- Job: carries and turns one wiping wheel of a window robot, at about 60 rpm either way.
- Datum: underside of the lower bearing, z = 0, wheel below.
- Lower bearing: 8 mm bore, z = 0 to 5, inner ring 10.6 outside.
- Upper bearing: 6 mm bore, z = 18.5 to 23.5, inner ring 8.2 outside.
- Plastic gear between them, z = 9.7 to 17.6; its bore can be up to 12 mm across.
- Wheel hub: zinc, 10.6 mm outside, from z = -12 to -2.6. It must come off from below with a common tool.
- Loads: 2 N m from gear to wheel; 110 N pushing up; 80 N pulling down when the cloth is taken off; 79 N sideways at the gear.
- Allow some end play between the bearings.
- Damp air and wash water at the wheel end.
- 100,000 a year.

Water reaches the wheel end, so the shaft is stainless 304. At 100,000 a year it is cold-headed from wire, and only the bearing seats are ground.

Both drives are hexagons, which heading can form and which spread torque over six flats. The wheel's is 7 mm across flats and stays inside the 8 mm journal, so the bearing slides over it. The gear's is 10 mm, since plastic needs more area.

The shaft is thickest in the middle and steps down both ways. Shoulders of 9.8 and 7.8 mm touch only the inner rings. The upper one stops 0.25 mm short of its bearing, which is the end play.

An M4 thread, 10 mm deep, holds the wheel from below. The section left there is weakest: treated as a 7 mm tube with a 4 mm bore, it sees 2000 / 60 = 33 MPa at 2 N m.

CAD program (CadQuery, mm):

```python
"""Output shaft, wheel end down. The underside of the lower bearing, the brief's z = 0, lies at z = 20 here."""

import math
import cadquery as cq

GEAR_Z = 29.7
LOWER = (8, 16, 5, 10.6)
UPPER = (6, 13, 5, 8.2)
LOWER_Z = 20
UPPER_Z = 38.5
END_PLAY = 0.25
SHAFT_Z, SHAFT_HEAD_D, SHAFT_SHOULDERS = 10, 11.8, (9.8, 7.8)
WHEEL_HEX, WHEEL_HEX_TOP, GEAR_HEX, GEAR_HEX_TOP = 7, 17.8, 10, 36.4  # across flats
WHEEL_SCREW = 4
SHAFT_TAP_DEPTH = 10
SHAFT_DRILL = 3.3
SHAFT_DRILL_DEPTH = 13


def turned(*points):
    """A section of (r, z) corners, revolved about an upright axis."""
    return cq.Workplane("XZ").polyline(points).close().revolve(360, (0, 0, 0), (0, 1, 0))


def shaft_profile():
    """(r, z) from the wheel's end up, before the hexagons."""
    lower, upper, head, (under, over) = LOWER[0] / 2, UPPER[0] / 2, SHAFT_HEAD_D / 2, (d / 2 for d in SHAFT_SHOULDERS)
    low, high = LOWER_Z + LOWER[2], UPPER_Z - END_PLAY
    top = high + UPPER[2]
    return [(lower - 0.6, SHAFT_Z), (lower, SHAFT_Z + 0.6), (lower, low), (under, low), (under, GEAR_Z), (head, GEAR_Z),
            (head, GEAR_HEX_TOP - 0.6), (head - 1, GEAR_HEX_TOP), (over, GEAR_HEX_TOP), (over, high), (upper, high), (upper, top - 0.5), (upper - 0.5, top)]


profile = shaft_profile()
shaft = turned((0, SHAFT_Z), *profile, (0, profile[-1][1]))
for flats, z0, z1 in ((WHEEL_HEX, SHAFT_Z, WHEEL_HEX_TOP), (GEAR_HEX, GEAR_Z, GEAR_HEX_TOP)):
    shaft = shaft.cut(
        cq.Workplane("XY", origin=(0, 0, z0))
        .circle((SHAFT_HEAD_D + 1) / 2)
        .polygon(6, 2 * flats / math.sqrt(3))
        .extrude(z1 - z0)
    )
shaft = shaft.cut(
    turned((0, SHAFT_Z), (WHEEL_SCREW / 2 + 0.2, SHAFT_Z), (WHEEL_SCREW / 2, SHAFT_Z + 0.2), (WHEEL_SCREW / 2, SHAFT_Z + SHAFT_TAP_DEPTH), (SHAFT_DRILL / 2, SHAFT_Z + SHAFT_TAP_DEPTH),
           (SHAFT_DRILL / 2, SHAFT_Z + SHAFT_DRILL_DEPTH), (0, SHAFT_Z + SHAFT_DRILL_DEPTH + 1))
)

result = shaft
```
